Inside a syringe pump, a horizontal circuit board with the data sockets is fixed to the upright rear panel by two of these pieces, so 6,000 are needed a year. Take the corner where the board's top meets the panel's inner face as datum: an M3 x 5 screw comes up through the 1.6 mm board 6.3 mm from the panel, and another comes in through the 1.2 mm panel 6.3 mm above the board, both in one upright plane. The nearest socket is 5.3 mm to one side of that plane, and the board's edge 6 mm to the other. Plugs are pushed in and pulled out with an assumed 40 N, up to 30 N of it on one piece. The place is dry, and the works has no press tools.

Two faces at right angles, each with one screw, ask for no more than a bent strip. I laser cut it from 1.5 mm DC01 steel, since there are no press tools, bend it once and zinc plate it.

Both legs are 11 mm long and 9 mm wide, which clears the nearest socket by 0.8 mm. Each has an M3 thread 6.3 mm from the outer corner. Tapping the legs saves loose nuts that nobody could reach behind the panel; 1.5 mm gives three turns.

The weakest section is the upright leg at its hole, where 6 mm of width is left. Even if a plug's 30 N acted right at the board, 6.3 mm below it, that gives 30 x 6.3 / (6 x 1.5² / 6) = 84 N/mm², under the steel's yield.

The holes' edges are only 1.8 mm from the bend, so they are drilled and tapped after bending, or the bend would pull them out of round. The two screw ends pass clear of each other.

The part in build123d (millimetres):

```python
"""Board angle."""

from build123d import *

DSUB_RISE = 6.3
ANGLE_LEG, ANGLE_W = 11, 9
BRACKET_T = 1.5
UP = (Align.CENTER, Align.CENTER, Align.MIN)
TO_Y = Rot(-90, 0, 0)


def span(u, v, radius=0):
    """A rectangle from u[0] to u[1] and from v[0] to v[1]."""
    with BuildSketch(mode=Mode.PRIVATE) as sketch:
        with Locations((sum(u) / 2, sum(v) / 2)):
            Rectangle(u[1] - u[0], v[1] - v[0])
        if radius:
            fillet(sketch.vertices(), radius)
    return sketch.sketch


def angle_section(leg, other_leg):
    """Sheet bent square, its outer corner at the origin."""
    with BuildSketch(mode=Mode.PRIVATE) as section:
        add(span((0, 2 * leg), (0, 2 * other_leg), 2 * BRACKET_T))
        add(span((BRACKET_T, 2 * leg), (BRACKET_T, 2 * other_leg), BRACKET_T), mode=Mode.SUBTRACT)
        add(span((0, leg), (0, other_leg)), mode=Mode.INTERSECT)
    return section.sketch


with BuildPart() as angle:
    with BuildSketch(Plane.YZ):
        add(angle_section(ANGLE_LEG, ANGLE_LEG))
    extrude(amount=ANGLE_W / 2, both=True)
    with Locations(Pos(0, DSUB_RISE, 0), Pos(0, 0, DSUB_RISE) * TO_Y):
        Cylinder(1.5, BRACKET_T, align=UP, mode=Mode.SUBTRACT)  # M3

result = angle.part
```
